- Locks the outermost cloth facing to the core at each end of a polishing drum, and closes the gap between them.
- Datum: the drum's axis and the facing's outer face.
- Core: 50 mm diameter, standing 1.2 mm above the facing, with a 0.4 mm chamfer at its end. Sixteen evenly spaced round ridges stand 0.6 mm out from it at the facing and slope to nothing 0.6 mm higher.
- Facing: cotton cloth with a 51.2 mm hole. The nearest stitches come in to 28.5 mm radius.
- The drum stands on this end while the other is finished, so the core's face must touch first.
- Worst load: 8 N m, if this joint alone held the end section.
- -10 to 80 °C, with wax and metal dust.
- 100,000 a year.

The joint has to fill an uneven corner between plastic and cloth, so it is formed in place: two-part epoxy, metered round the core with the drum on end. It flows round the sixteen ridges and needs no cut part to match them.

The bead is 0.6 mm high, half the core's projection. It stays 0.6 mm under the end face and 0.2 mm short of the chamfer. It reaches 2 mm out from the core, to 27 mm radius, which covers the gap and 1.4 mm of cloth and stops 1.5 mm short of the stitches. The outer top edge is rounded at 0.5 mm.

If it held the section alone, 8 N m at 25 mm is 320 N on 94 mm² of core, or 3.4 MPa. On the cloth it is about 1.3 MPa. Grip on the core at 80 °C is to be tested.

The part in CadQuery (millimetres):

```python
"""Glue bead. Epoxy in the corner between the core and an end facing."""

import math
import cadquery as cq

CORE_D = 50
DRAFT = 0.5
SLOPE = math.tan(math.radians(DRAFT))
RIDGES = 16
RIDGE_H = 0.7
RIDGE_R = 2
RIDGE_L = 97.4  # between the lead-ins, which the beads cover
RIDGE_LEAD = 1
SECTIONS = 8
PLIES = 6  # in a section, between two facings
PLY_T = 1.9
FACING_T = 0.4
SECTION_T = PLIES * PLY_T + 2 * FACING_T
STACK_W = SECTIONS * SECTION_T  # as pressed and glued; the spindle's shoulder and washer meet the core alone
BEAD_W = 2
BEAD_H = 0.6
BEAD_R = 0.5


def half_ridge():
    """A ridge from the core's middle to one end, drafted like the tube."""
    crest, tip = RIDGE_L / 2, RIDGE_L / 2 + RIDGE_LEAD
    return (
        cq.Workplane("XZ")
        .polyline([(0, 0), (0, tip), (RIDGE_LEAD - RIDGE_R, tip), (-RIDGE_R, crest), (-RIDGE_R - crest * SLOPE, 0)])
        .close()
        .revolve(360, (0, 0), (0, 1))
    )


ridge = half_ridge().translate((0, 0, -STACK_W / 2))
ridges = (
    cq.Workplane("XY")
    .polarArray(CORE_D / 2 + RIDGE_H - RIDGE_R, 0, 360, RIDGES)
    .eachpoint(lambda loc: ridge.val().moved(loc))
)
bead = (
    cq.Workplane("XY")
    .circle(CORE_D / 2 + BEAD_W)
    .extrude(BEAD_H)
    .faces(">Z")
    .edges()
    .fillet(BEAD_R)
    .faces(">Z")
    .workplane()
    .hole(CORE_D)
    .cut(ridges)
)

result = bead
```
